- Carries an encoder's magnet on the tail of a servo motor's shaft, square and central to the axis.
- Datum: a shoulder on the shaft, 12 across; sizes run rearwards from it.
- Shaft tail: 7.98 across, ending at 5.6, with a flat 0.5 deep that starts at 1.
- Magnet: disc 6 x 2.5, magnetised across its diameter, glued in.
- Sensor: its face is at about 10.9 and wants the magnet 1 to 2.5 away.
- Room: 40 across.
- Must not disturb the magnet's field. The magnet's angle must not slip at 3,000 rpm, and the hub must come off for service.
- Up to 100 °C; 20,000 a year.

Brass leaves the field alone and turns cleanly, so this is a bar part in C360, parted off and bored from the other end.

It seats on the shoulder and is 9.3 mm long, which puts the magnet's face 1.6 mm from the sensor. The 8 mm bore is 6 deep, so the tail never bottoms. At the other end a pocket 6.08 mm across and 2.5 deep takes the magnet flush, with 0.04 mm of glue all round. A 4 mm hole joins the two and lets air and spare glue out as the magnet goes in.

An M3 thread 3 mm from the shoulder takes a set screw, which bears on the flat. The outside is 15 mm so that a screw 4 long ends flush with it, and nothing sticks out while it spins.

CAD program (build123d, mm):

```python
"""Magnet hub."""

from build123d import *

GLUE = 0.04
TAIL_D = 8
HUB_D = 15
HUB_L = 9.3
HUB_BORE_L = 6
HUB_VENT = 4
HUB_SCREW_Z = 3
HUB_SCREW_D = 3
SENSE_D, SENSE_T = 6, 2.5


def sketch(points, plane=Plane.XY):
    """A closed outline with its corner radii, as a face on that plane."""
    with BuildSketch() as flat:
        clockwise = sum(a[0] * b[1] - a[1] * b[0] for a, b in zip(points, [*points[1:], points[0]])) < 0
        Polygon(*[p[:2] for p in (points[::-1] if clockwise else points)], align=None)
        for radius in sorted({p[2] for p in points if len(p) > 2}):
            corners = [Vector(p[:2]) for p in points if p[2:] == (radius,)]
            fillet([v for v in flat.vertices() if any((Vector(v) - c).length < 1e-6 for c in corners)], radius)
    return plane * flat.sketch


def section(points):
    """Half a section (radius, z), ready to revolve."""
    return sketch(points, Plane.XZ)


SENSE_POCKET = SENSE_D + 2 * GLUE
HUB_CHAMFER = 0.3

r, c, bore, pocket = HUB_D / 2, HUB_CHAMFER, TAIL_D / 2, SENSE_POCKET / 2
with BuildPart() as hub:
    revolve(section([(bore + c, 0), (r - c, 0), (r, c), (r, HUB_L - c), (r - c, HUB_L), (pocket + c, HUB_L), (pocket, HUB_L - c), (pocket, HUB_L - SENSE_T),
                     (HUB_VENT / 2, HUB_L - SENSE_T), (HUB_VENT / 2, HUB_BORE_L), (bore, HUB_BORE_L), (bore, c)]), Axis.Z)
    with Locations(Plane.YZ.offset(r)), Locations((0, HUB_SCREW_Z)):
        Hole(HUB_SCREW_D / 2, r)

result = hub.part
```
